A spring-loaded link ties a seafloor lander to its steel anchor, and this bush anchors the link under a 4 mm steel roof. The roof has a 22 mm hole with a 17 mm wide slot running out to one side. The link is a 12 mm sleeve with a 16 mm collar above the bush; a coil spring, 25 mm outside and 17 mm inside, pushes the bush up against that collar. The link slides in through the slot with the collar's underside 5.8 mm above the roof's underside, and is then drawn up 16 mm. The last 10 mm must compress the spring, to 600 N, and the bush must then be unable to leave sideways. It works in seawater for months; 25 are needed a year.

The bush has to pass the slot when low and lock in the hole when high, so it is stepped. A 15.5 mm neck clears the 17 mm slot. Below it a 21.5 mm nose, 2 mm high, rises into the 22 mm hole and cannot pass the slot; a 2.5 mm high cone leads it in.

The 30 mm flange, 3 mm thick, bears under the roof. With the keyhole taken out, about 250 mm² carry 600 N, or 2.4 MPa, which is little for acetal. Acetal also slides on the sleeve without corroding to it.

The length sets the spring's travel. From flange to top is 14.8 − 3 = 11.8 mm, so the flange meets the roof after 6 mm of lift and 10 mm remain for the spring. The 12.5 mm bore runs freely on the sleeve. All of it is round, so it is turned from rod and parted off.

CAD program (build123d, mm):

```python
"""Spring bush."""

import math
from build123d import *

EYE_BORE = 20
COLLAR_DROP = 22
LINK_DROP = 10
BUSH_D, BUSH_T, BUSH_NOSE_D, BUSH_NOSE_H, BUSH_CONE_H, BUSH_NECK_D, BUSH_BORE = 30, 3, 21.5, 2, 2.5, 15.5, 12.5
SPRING_L = 36
POT_H = 80
POT_WALL = 4
PIVOT_Z = 141
HOOK_T = 8
TOE_DROP = 12
EYE_Z = PIVOT_Z - TOE_DROP - math.sqrt(EYE_BORE**2 - HOOK_T**2) / 2
SPRING_Z = POT_H - POT_WALL - BUSH_T - SPRING_L
LINK_SLEEVE_L = EYE_Z - COLLAR_DROP - SPRING_Z
BUSH_L = round(LINK_SLEEVE_L - SPRING_L - LINK_DROP, 1)


def turned(profile):
    """Revolves a closed (radius, z) profile about z."""
    with BuildSketch(Plane.XZ) as section:
        Polygon(*profile, align=None)
    revolve(section.sketch, Axis.Z)


BUSH_PROFILE = [(BUSH_D / 2, 0), (BUSH_D / 2, BUSH_T), (BUSH_NOSE_D / 2, BUSH_T), (BUSH_NOSE_D / 2, BUSH_T + BUSH_NOSE_H),
                (BUSH_NECK_D / 2, BUSH_T + BUSH_NOSE_H + BUSH_CONE_H), (BUSH_NECK_D / 2, BUSH_L)]

with BuildPart() as bush:
    turned([(BUSH_BORE / 2, 0), *BUSH_PROFILE, (BUSH_BORE / 2, BUSH_L)])

result = bush.part
```
